Two middle stages of a toy's wheel drive, on parallel shafts 9.25 mm apart. Each stage should slow by 2.7. Module 0.5, 20° teeth.

Along the shafts, in mm from the first stage's thrust face:
- First stage: on a 1.95 shaft, room 0 to 6.1. It is driven by a 10-tooth pinion, profile shift +0.35, teeth from −3.8 to 3.0.
- Second stage: on a 2.0 pin, room 3.0 to 9.1. It is driven by the first stage.
- It drives a 27-tooth wheel, shift −0.35, teeth from 6.1 to 8.9, on the first shaft's line.
- The casing's walls are 7.7 from the shafts.

That last wheel may see 80 N·mm when a child pushes the toy. Grease is allowed, and the gears should run quietly. There are two drives in each toy and 60,000 toys a year: 240,000 stages.

Both stages have the same ratio, module and room, so one gear can serve both, and one mould makes all 240,000. It is acetal, injection moulded, which runs quietly on steel with a little grease.

The wheel has 27 teeth and a face of 2.2; the 10-tooth pinion beside it is 3.6 long. That length lets the same piece reach the 2.8 face of the last wheel and still mesh one stage earlier. At 5.8 overall it has 0.3 of end float.

Ten teeth would be badly undercut, so the pinion is shifted by +0.35 and the wheel by −0.35, which keeps the 9.25 centres. About 1.0 of plastic remains between tooth root and bore.

At 80 N·mm the last mesh carries 80 / 6.75 = 11.85 N, or about 11.85 / (2.8 × 0.5 × 0.28) = 30 MPa at the pinion's roots. The 2.05 bore turns freely on pin and shaft.

CAD program (CadQuery, mm):

```python
"""Compound gear."""

import math
import cadquery as cq

MODULE = 0.5
PINION_TEETH = 10
GEAR_TEETH = 27
SHIFT, PINION_TIP, BACKLASH = 0.35, 3.1, 0.1
PIN_BORE = 2.05
GEAR_FACE = 2.2
GEAR_LONG = 5.8


def gear_outline(teeth, shift, tip, z=0):
    """Involute teeth of 20 degrees, the first on +x."""
    pressure, pitch = math.radians(20), MODULE * teeth / 2
    base, root = pitch * math.cos(pressure), pitch - MODULE * (1.25 - shift)
    involute = lambda r: math.tan(a := math.acos(min(base / r, 1))) - a
    half = lambda r: (MODULE * (math.pi / 2 + 2 * shift * math.tan(pressure)) - BACKLASH / 2) / (2 * pitch) + involute(pitch) - involute(r)
    spot = lambda r, a: (r * math.cos(a), r * math.sin(a))
    start = max(base, root)
    middle = start + (tip - start) * 0.4
    outline = cq.Workplane("XY", origin=(0, 0, z)).moveTo(*spot(root, -half(start)))
    for k in range(teeth):
        turn = 2 * math.pi * k / teeth
        if k > 0:
            outline = outline.lineTo(*spot(root, turn - half(start)))
        outline = (
            outline.lineTo(*spot(start, turn - half(start)))
            .threePointArc(spot(middle, turn - half(middle)), spot(tip, turn - half(tip)))
            .lineTo(*spot(tip, turn + half(tip)))
            .threePointArc(spot(middle, turn + half(middle)), spot(start, turn + half(start)))
            .lineTo(*spot(root, turn + half(start)))
        )
    return outline.close()


def pinion_teeth(z0, z1):
    return gear_outline(PINION_TEETH, SHIFT, PINION_TIP, z0).extrude(z1 - z0)


def wheel_teeth(face=GEAR_FACE):
    return gear_outline(GEAR_TEETH, -SHIFT, MODULE * (GEAR_TEETH / 2 + 1 - SHIFT)).extrude(face)


def bore(z0, z1, d):
    """A hole along z with a lead-in at each end."""
    r, mouth = d / 2, (d + 0.4) / 2
    lead = (mouth - r) / math.tan(math.radians(40))
    return (
        cq.Workplane("XZ")
        .polyline([(0, z0), (mouth, z0), (r, z0 + lead), (r, z1 - lead), (mouth, z1), (0, z1)])
        .close()
        .revolve(360, (0, 0), (0, 1))
    )


result = (
    wheel_teeth()
    .union(pinion_teeth(GEAR_FACE, GEAR_LONG))
    .cut(bore(0, GEAR_LONG, PIN_BORE))
)
```
